- Folding arm of a 113 g toy drone; holds a motor and rotor, and is closed from below by a cover, whose leg the drone lands on, at Z −31.2. Datum: rotor axis at the arm's underside, X outward, Z up; mm.
- Body: a 5.4 post at (−74, 2.5), tapered to 5.22 at Z 11.9, between a deck at Z 2.3 and a boss 7.5 across that ends at Z 9.55. The arm folds 101°.
- A sprung tooth on the body, Z 10.0 to 11.8, points at the post from 185° with the arm open and 84° folded. It must click there and press the open arm against its stop.
- Motor: 7 across, X −9 to −25, axis Z 6, 0.7 W of heat. Two 0.7 leads leave by the post.
- Rotor bush: 3.04 x 2.3, flange 4 across, seated at Z 12.6. The gear below is 16 across.
- Clip-on guards will grip the rotor end.
- Lift 0.43 N, rotor torque 5 mN m, drops from 1.5 m.
- 200,000 a year.

The arm must be light, hollow and stiff, so it is an ABS moulding with 1 mm walls, open below. The beam is 10.8 wide and 12 deep, and thins to 7.0 at the eye, which leaves 0.25 mm between the body's faces.

The eye's bore clears the post by 0.1 mm all round. Ribs tie its hub to its rim, and a slit lets the leads in. A collar carries the rim up to the tooth and has two 45° notches. The open one lies about 3.5° past the tooth, so the tooth sits on its flank and pushes the arm against the stop.

Two half-round cradles, bored 6.96, locate the motor, and six slots above it admit cooling air. The bush is pressed into a 3.0 mm bore in a boss under the roof. Beads and ribs outside give guards a grip.

I expect the eye to yield at about 10 N on the arm's outer end, so a square 1.5 m drop can break it. The arm can't take that drop by itself: the drone lands with 0.113 × 9.81 × 1.5 = 1.7 J, and the arm's end springs only about 3 mm at 10 N, which takes up 0.015 J, while the belly hangs 9 mm off the ground. So I ask the body's designer for two front feet that end 2 mm below the leg's tip, at Z −33.2. They land first, and must be stiff enough to stop the drone within 4 mm, at a peak of about 2 × 1.7 / 0.004 = 850 N between them. The leg meets the ground only for the last 2 mm, and 2 mm of spring puts about 10 × 2/3 = 7 N on the arm's end.

The feet save the arm only in a square drop; in a tilted one it still misses the brief. The leg stands about 80 mm outside the feet, so a tilt of 1° toward it adds 80 × 0.0175 = 1.4 mm of bend. That makes 3.4 mm, and the eye yields at 3. I see no cure within the brief, as deck and boss leave no room for a deeper eye. The lead engineer must choose between a joint that lets the arm go below 10 N and a spare arm in the box.

CAD program (build123d, mm):

```python
"""Front left arm."""

import functools
import math
from build123d import *

DRAFT, SHUT_OFF = 1.0, 3.2
WALL = 1.0
SIDES = (1, -1)
FRONT = dict(pivot=(21, -39), heading=-20, z=31.2, length=74, offset=2.5, fold=101, kink=-51.5, neck=-58.5, brow=-49, brow_end=-65, flare=-56,
             leaf=165, leaf_root=33.5, slit=210, lead_side=-1)  # the detent's leaf and the slit for the leads
REAR = dict(pivot=(22.5, 26), heading=30, z=13.7, length=72.5, offset=1.2, fold=114, kink=-44, neck=-49, brow=-47, brow_end=-52, flare=-60,
            leaf=150, leaf_root=11.3, slit=104, lead_side=1)  # the detent's leaf and the slit for the leads
BEAM_HALF, BEAM_H, BEAM_EDGE = 5.4, 12, 1.1
EYE_R, EYE_Z0, EYE_Z1 = 6.5, 2.4, 9.4
POD_R, POD_H, POD_EDGE = 9.5, 13.2, 1.9
BAND_SHIFT, BAND_H = 1.5, 5.2
VENT_X, VENT_Y, VENT = (-12.6, -18.2, -23.8), 2.8, (3.8, 1.2)
BEAD_AT, GUARD_RIB_ANGLE, GUARD_RIB = (-10.6, 6.1), 38, (2.2, 1.9)  # the beads and ribs that a blade guard clips over
POD_DISH_R, POD_DISH, POD_VENT_R = 6.9, 0.6, 6.1
EYE_BORE = 5.6
EYE_HUB = 7.4
EYE_TRACK = 5.1
EYE_RIBS, EYE_WEB = {32: 1.7, 84: 3.6}, 1.6  # the ribs' directions to each side with the room for the leads under them, and their width
LEAF, TOOTH_H, TOOTH_LIFT = (1.15, 6.4, 9.5), 1.8, 0.6  # thickness, width, height; how far the rim pushes it back
TOOTH_PRELOAD = (0.3, 0.06)  # how far the open and the folded notch push it back
CRADLE_X = (-9.9, -21)
COVER_SCREW_X = -30.5
COVER_PLAY = 0.1
POD_SCREW, EAR_R, CLAMP_GAP = (-10.6, 5.3), 1.9, 0.1  # the bosses round the motor end short, so that the cover's saddles squeeze it
COVER_SEATS = (38, -62)
HOOK_Z = 3.1
MOTOR_D = 7
MOTOR_LENGTH = 16
MOTOR_X = -9
MOTOR_Z = 6
PRESS = 0.04
BUSH_D = 3
BUSH_LENGTH = 2.3
BUSH_SEATS = (3.3, POD_H - POD_DISH)
SMALL_PILOT = 1.1


def rect(x0, x1, y0, y1, r=0):
    return [(x0, y0, r), (x1, y0, r), (x1, y1, r), (x0, y1, r)]


def figure(outline, inset=0.0):
    """A face in XY through corners (x, y) or (x, y, radius), with every side moved in by inset."""
    if sum(a[0] * b[1] - a[1] * b[0] for a, b in zip(outline, [*outline[1:], outline[0]])) < 0:
        outline = outline[::-1]
    spots, runs = [Vector(p[0], p[1]) for p in outline], []
    for k, p in enumerate(spots):
        come, go = (p - spots[k - 1]).normalized(), (spots[(k + 1) % len(spots)] - p).normalized()
        turn = math.atan2(come.cross(go).Z, come.dot(go))
        p += Vector(-come.Y - go.Y, come.X + go.X) * (inset / (1 + come.dot(go)))
        r = outline[k][2] if len(outline[k]) > 2 else 0
        r = max(r - math.copysign(1, turn) * inset, 0.3) if r else 0
        reach = r * math.tan(abs(turn) / 2)
        runs.append((p - come * reach, p + (go - come).normalized() * (r / math.cos(turn / 2) - r), p + go * reach) if r else (p,))
    edges = []
    for run, after in zip(runs, [*runs[1:], runs[0]]):
        if len(run) > 1:
            edges.append(Edge.make_three_point_arc(*run))
        edges.append(Edge.make_line(run[-1], after[0]))
    return Face(Wire(edges))


def prism(outline, wide, narrow, draft=DRAFT, inset=0.0, on=Plane.XY):
    """An outline drawn at the height wide and extruded to the height narrow, with draft."""
    face = figure(outline, inset).moved(Pos(0, 0, wide))
    way = Vector(0, 0, narrow - wide)
    if face.normal_at().dot(way) < 0:
        face = -face
    return (Solid.extrude_taper(face, way, draft) if draft else Solid.extrude(face, way)).moved(on.location)


def along(profile, half=100):
    """A profile in (x, z), extruded along y."""
    return prism(profile, -half, half, 0, on=Plane.XZ)


def pin(at, d, wide, narrow, draft=0.6, on=Plane.XY):
    """A round boss or hole, d across at the height wide."""
    h, base = abs(narrow - wide), Plane((*at, wide), z_dir=(0, 0, narrow - wide))
    solid = Solid.make_cone(d / 2, d / 2 - h * math.tan(math.radians(draft)), h, base) if draft else Solid.make_cylinder(d / 2, h, base)
    return solid.moved(on.location)


def boss(at, d, end, root, on=Plane.XY):
    """A round boss or hole, d across at its narrow end."""
    return pin(at, d + 2 * abs(root - end) * math.tan(math.radians(0.6)), root, end, on=on)


def rib(x0, x1, y0, y1, end, root, on=Plane.XY, draft=0.55):
    """A rib or slot with these sizes at its narrow end."""
    return prism(rect(x0, x1, y0, y1), root, end, draft, -abs(root - end) * math.tan(math.radians(draft)), on)


def cut(*tools):
    """Takes the tools out of the part that is being built."""
    add(list(tools), mode=Mode.SUBTRACT)


def turned(profile, angle=360):
    """A profile in (r, z), revolved about Z."""
    return Solid.revolve(figure(profile).moved(Plane.XZ.location), angle, Axis.Z)


def one(shape):
    return max(shape.solids(), key=lambda s: s.volume)


def pivot_of(arm):
    return -arm["length"], arm["offset"]


def beam_outline(arm):
    (u, v), h = pivot_of(arm), BEAM_HALF
    return [(-3.5, -8.6), (-12, -h, 12), (arm["flare"], -h, 20), (u + 1.2, v - EYE_R + 0.2), (u + 2.2, v + EYE_R - 0.5), (arm["flare"] - 4, h, 14), (-12, h, 12), (-3.5, 8.6)]


def arm_floor(arm, lift=0.0):
    """All that lies under the arm: its underside rises to the eye."""
    return along([(30, lift), (arm["kink"], lift), (arm["neck"], EYE_Z0 + lift), (-100, EYE_Z0 + lift), (-100, -50), (30, -50)])


@functools.cache
def arm_body(rear, depth):
    """Beam, pod and eye; it runs on below the underside."""
    arm = REAR if rear else FRONT
    neck = EYE_Z1 - depth - 0.15
    top = along([(5, BEAM_H - depth), (arm["brow"], BEAM_H - depth, 4), (arm["brow_end"], neck, 4), (-100, neck), (-100, -9), (5, -9)])
    beam = one(prism(beam_outline(arm), -1, BEAM_H + 1, inset=depth - 0.02) & top)
    if not depth:
        beam = beam.fillet(BEAM_EDGE, [e for e in beam.edges() if min(v.Z for v in e.vertices()) > neck - 0.1 and abs((e % 0.5).X) > 0.5])
    r = POD_R - depth
    pod = turned([(0, -1), (r + 0.05, -1), (r - 0.2, POD_H - depth - POD_DISH * bool(depth), POD_EDGE - depth), (0, POD_H - depth - POD_DISH * bool(depth))])
    return one(beam + [pod, pin((BAND_SHIFT, 0), 2 * r + 0.2, -1, BAND_H - depth, DRAFT), pin(pivot_of(arm), 2 * (EYE_R - depth) + 0.1, -1, EYE_Z1 - depth)])


def hand_of(arm, side):
    """1 where the arm folds anticlockwise, -1 for its mirror image."""
    return side if arm is FRONT else -side


def sector(about, r0, r1, a0, a1, z0, z1):
    return turned([(r0, z0), (r1, z0), (r1, z1), (r0, z1)], a1 - a0).moved(Pos(about) * Rot(0, 0, a0))


def lead_slit(arm):
    """The motor's leads slip in through the slit in the eye's rim, and leave by the slot in its roof."""
    slot = turned([(EYE_HUB / 2 + 0.2, 0), (EYE_R - WALL - 0.1, 0), (EYE_R - WALL - 0.2, EYE_Z1 + 1), (EYE_HUB / 2 + 0.3, EYE_Z1 + 1)], 22).moved(Rot(0, 0, -11))
    slit = rib(EYE_R - 1.8, EYE_R + 1, -0.45, 0.45, EYE_Z1 + 0.3, 0, draft=SHUT_OFF)
    return [tool.moved(Pos(pivot_of(arm)) * Rot(0, 0, arm["slit"])) for tool in (slot, slit)]


def vee(tip, back, half):
    """A tooth or notch on the x axis, with 45 degree flanks and a round tip."""
    corner = tip - 0.3 * (math.sqrt(2) - 1)
    return [(back, -half), (corner + half, -half), (corner, 0, 0.3), (corner + half, half), (back, half)]


def rim_radius(z):
    return EYE_R + 0.05 - (z + 1) * math.tan(math.radians(0.6))


def track_top(arm):
    """How high on the eye the detent's tooth rides."""
    return arm["leaf_root"] + LEAF[2] - arm["z"]


def tooth_tip(arm):
    return rim_radius(track_top(arm)) - TOOTH_LIFT


def notch_angles(arm):
    """Open and folded. The open notch lies past its stop by more than the eye's play."""
    facing = hand_of(arm, 1) * (arm["leaf"] - arm["heading"]) % 360
    past_open, past_folded = (math.degrees((preload + 0.05) / tooth_tip(arm)) for preload in TOOTH_PRELOAD)
    return facing + past_open, facing - arm["fold"] - past_folded


def eye_notches(arm):
    over = BEAM_H + 1 - track_top(arm) + TOOTH_H / 2
    notch = prism(vee(tooth_tip(arm) - 0.05, EYE_R + 1, 1.2), BEAM_H + 1, 0, 0.55, -over * math.tan(math.radians(0.55)))
    return [notch.moved(Pos(pivot_of(arm)) * Rot(0, 0, a)) for a in notch_angles(arm)]


def guard_rib(low, high):
    bar = prism(rect(-GUARD_RIB[1] / 2, GUARD_RIB[1] / 2, -GUARD_RIB[0] / 2, GUARD_RIB[0] / 2, 0.6), low, high, 0.7)
    return bar.fillet(0.35, bar.edges().group_by(Axis.Z)[-1])


def hook_window():
    """The cover's hook looks out here."""
    return rib(POD_R + 0.1, 13, -1.8, 1.8, HOOK_Z - 0.05, BAND_H + 1, draft=SHUT_OFF)


def cover_screws(arm):
    return [(COVER_SCREW_X, 0), (arm["kink"] + 3.6, 0)]


def pod_screws():
    return [(POD_SCREW[0], side * POD_SCREW[1]) for side in SIDES]


def ear_notches():
    """In the arm's walls, for the ears of its cover."""
    x, half = POD_SCREW[0], EAR_R + COVER_PLAY
    return [rib(x - half, x + half, *sorted((side * 3.2, side * 9)), WALL + CLAMP_GAP, -1, draft=SHUT_OFF) for side in SIDES]


def can_seat(d, x0, x1):
    return pin((0, MOTOR_Z), d, x0, x1, 0, Plane.YZ)


@functools.cache
def arm_shell(rear):
    arm = REAR if rear else FRONT
    pivot, roof, notches = pivot_of(arm), BEAM_H - WALL / 2, notch_angles(arm)
    with BuildPart() as inner:  # all that hangs from the roof
        add([rib(x - 0.45, x + 0.45, -6, 6, WALL, roof) for x in CRADLE_X])
        cut(can_seat(MOTOR_D - PRESS, MOTOR_X, -24), prism(rect(-24, MOTOR_X, -3.55, 3.55), 0, MOTOR_Z + 0.15, 0.7))
        add(rib(MOTOR_X - MOTOR_LENGTH - 1.1, MOTOR_X - MOTOR_LENGTH - 0.1, -1.5, 1.5, MOTOR_Z + 1.6, roof))
        add([boss(at, 3.2, z, roof) for at, z in zip(cover_screws(arm), (2.3 + CLAMP_GAP, 2.3))] + [boss(at, 3.1, WALL, roof) for at in pod_screws()])
        add(turned([(EYE_TRACK + 0.05, 0), (7, 0), (7, roof), (EYE_TRACK - 0.07, roof)], notches[0] - notches[1] + 36).moved(Pos(pivot) * Rot(0, 0, notches[1] - 18)))
        add(rib(arm["neck"] - 4, arm["neck"] - 3, *sorted(pivot[1] - arm["lead_side"] * y for y in (2, 13)), EYE_Z0 + WALL, roof))
        add([rib(8.7, 12, -0.5, 0.5, WALL, BAND_H - 0.6).moved(Rot(0, 0, a)) for a in COVER_SEATS])
        for a, room in EYE_RIBS.items():
            add([rib(3, 12, -EYE_WEB / 2, EYE_WEB / 2, EYE_Z0 + room if side == arm["lead_side"] else 0, roof).moved(Pos(pivot) * Rot(0, 0, side * a)) for side in SIDES])
        add([rib(3, 7, -0.7, 0.7, 0, roof).moved(Pos(pivot) * Rot(0, 0, a)) for a in (*notches, sum(notches) / 2)])
        add([boss((0, 0), 5, BUSH_SEATS[1] - BUSH_LENGTH + 0.2, POD_H), boss(pivot, EYE_HUB, 0, roof)])
        add(arm_body(rear, WALL / 2), mode=Mode.INTERSECT)
    with BuildPart() as shell:
        add(arm_body(rear, 0))
        for side in SIDES:
            at = (BEAD_AT[0], side * BEAD_AT[1])
            add([turned([(0, -1), (1.5, -1), (1.42, 3.3, 0.3), (0, 3.3)]).moved(Pos(at)), guard_rib(3, 10.4).moved(Pos(at) * Rot(0, 0, 90))])
            add(guard_rib(BAND_H - 0.5, 9.6).moved(Rot(0, 0, side * GUARD_RIB_ANGLE) * Pos(POD_R, 0)))
        cut(arm_body(rear, WALL))
        add(inner.part)
        if track_top(arm) > EYE_Z1:  # a collar carries the track up to the tooth
            low, high = EYE_Z1 - 0.5, track_top(arm)
            collar = turned([(EYE_TRACK - 0.15, low), (rim_radius(low) - 0.01, low), (rim_radius(high), high), (EYE_TRACK - 0.1, high)], notches[0] - notches[1] + 20)
            add(collar.moved(Pos(pivot) * Rot(0, 0, notches[1] - 12)))
        cut(arm_floor(arm), *eye_notches(arm), *lead_slit(arm), pin(pivot, EYE_BORE + 0.04, 0, BEAM_H), pin((0, 0), BUSH_D, 0, POD_H + 1, 0))
        cut(pin(pivot, EYE_BORE + 0.8, EYE_Z0 - 0.1, EYE_Z0 + 0.5, 45), pin((0, 0), BUSH_D + 0.8, BUSH_SEATS[1] + 0.1, BUSH_SEATS[1] - 0.4, 45))
        cut(*ear_notches())
        cut(*(pin(at, SMALL_PILOT, 2, 7, 0) for at in cover_screws(arm)), *(pin(at, SMALL_PILOT, 0, 5, 0) for at in pod_screws()))
        cut(*(prism(rect(x - VENT[0] / 2, x + VENT[0] / 2, y - VENT[1] / 2, y + VENT[1] / 2, 0.3), BEAM_H + 1, BEAM_H - WALL - 0.3, 0) for x in VENT_X for y in (VENT_Y, -VENT_Y)))
        cut(pin((0, 0), 2 * POD_DISH_R + 1.6, POD_H + POD_DISH, POD_H - POD_DISH, 25))
        cut(*(sector((0, 0), POD_VENT_R - 0.5, POD_VENT_R + 0.5, a - 14, a + 14, POD_H - 2.3, POD_H + 1) for a in (50, 130, 230, 310)))
        cut(hook_window())
    return one(shell.part)


result = arm_shell(False)
```
